- An encoder's hollow shaft is clamped to the end of a motor shaft. This part keeps the encoder's body from turning, yet lets it follow the shaft.
- Datum: the brake's flat rear face, on the shaft's axis, rearward positive.
- Brake: two M3 threads in that face, opposite each other at radius 38 mm.
- Encoder: body 58 mm in diameter, front face at 14 mm. Two M3 threads point outward at 23 mm, their bosses ending at radius 31.5 mm, a quarter turn from the brake's threads.
- Shaft of the encoder: 20 mm outside, passing through the middle.
- Motion: up to 2,400 rpm with about 0.03 mm of run-out. Any turning of the body is read as an error in position.
- Dry and closed in, up to about 100 °C. 300 a year.

The part must be soft sideways and stiff in turning. One flat bracket can't be both, so I use a ring with two crossed pairs of legs. Two reach forward to the brake and two back to the encoder. Each pair bends in one direction only; together they follow run-out in any direction, while turning loads the strips edgewise.

The material is hard 301 strip, 0.38 mm thick. At 300 a year a stamping die isn't repaid, so the blank is laser-cut and its legs are formed over a mandrel. The bends have 1.6 mm inside radius, about four times the thickness, because hard strip cracks over a sharp edge.

The ring is 56 mm outside and 46 mm inside, well clear of the shaft, and floats 12 mm behind the brake. The legs are 8 mm wide, with 3.4 mm holes for the M3 screws. Rounded corners of 1.5 mm join them to the ring.

CAD program (build123d, mm):

```python
"""Encoder mount. A spring ring with two legs back to the encoder and, across them, two forward to the brake. Each pair bends one way, so it follows run-out and stays stiff in turning.

Z is the shaft's axis, rearward positive; z = 0 is the ring's front face, 12 mm behind the brake's rear face."""

import math
from build123d import *

CLEARANCE = {3: 3.4, 4: 4.5, 5: 5.5, 6: 6.6, 8: 9, 10: 11}
MOUNT_M = 3
MOUNT_T = 0.38
MOUNT_D = 56
MOUNT_BORE = 46
MOUNT_TAB = 8
MOUNT_R = 1.5
LEG_AT, LEG_BEND, LEG_L, LEG_HOLE_AT, FOOT_DROP, FOOT_AT = 31.5, 1.6, 14.5, 11, 12, 38


def circle_of(count, pcd, start=0):
    return [(pcd / 2 * math.cos(a), pcd / 2 * math.sin(a)) for a in (math.radians(start + 360 * k / count) for k in range(count))]


MOUNT_FEET = circle_of(2, 2 * FOOT_AT, 90)
LEG_START, LEG_CORNER = (MOUNT_D / 2 - 1, MOUNT_T / 2), (LEG_AT + MOUNT_T / 2, MOUNT_T / 2)
ENCODER_LEG = [LEG_START, LEG_CORNER, (LEG_CORNER[0], LEG_L)]
BRAKE_LEG = [LEG_START, LEG_CORNER, (LEG_CORNER[0], MOUNT_T / 2 - FOOT_DROP), (FOOT_AT + MOUNT_TAB / 2, MOUNT_T / 2 - FOOT_DROP)]


def mount_ring(encoder_tab, brake_tab):
    """The flat ring with its four tabs, out to these radii."""
    with BuildSketch(mode=Mode.PRIVATE) as ring:
        Circle(MOUNT_D / 2)
        Rectangle(2 * encoder_tab, MOUNT_TAB)
        Rectangle(MOUNT_TAB, 2 * brake_tab)
        fillet([v for v in ring.vertices() if abs(2 * math.hypot(v.X, v.Y) - MOUNT_D) < 0.01], MOUNT_R)
        Circle(MOUNT_BORE / 2, mode=Mode.SUBTRACT)
    return ring.sketch


with BuildPart() as mount:
    extrude(mount_ring(LEG_AT - LEG_BEND, LEG_AT - LEG_BEND), MOUNT_T)
    for k, leg in enumerate(2 * [ENCODER_LEG, BRAKE_LEG]):
        with BuildSketch(Plane.XZ.rotated((0, 0, 90 * k))):
            with BuildLine():
                FilletPolyline(*leg, radius=LEG_BEND + MOUNT_T / 2)
            trace(line_width=MOUNT_T)
        extrude(amount=MOUNT_TAB / 2, both=True)
    with Locations(*[(x, y, -FOOT_DROP) for x, y in MOUNT_FEET], *[Plane.YZ * Pos(0, LEG_HOLE_AT, side * LEG_AT) for side in (-1, 1)]):
        Hole(CLEARANCE[MOUNT_M] / 2, 2 * MOUNT_T)

result = mount.part
```
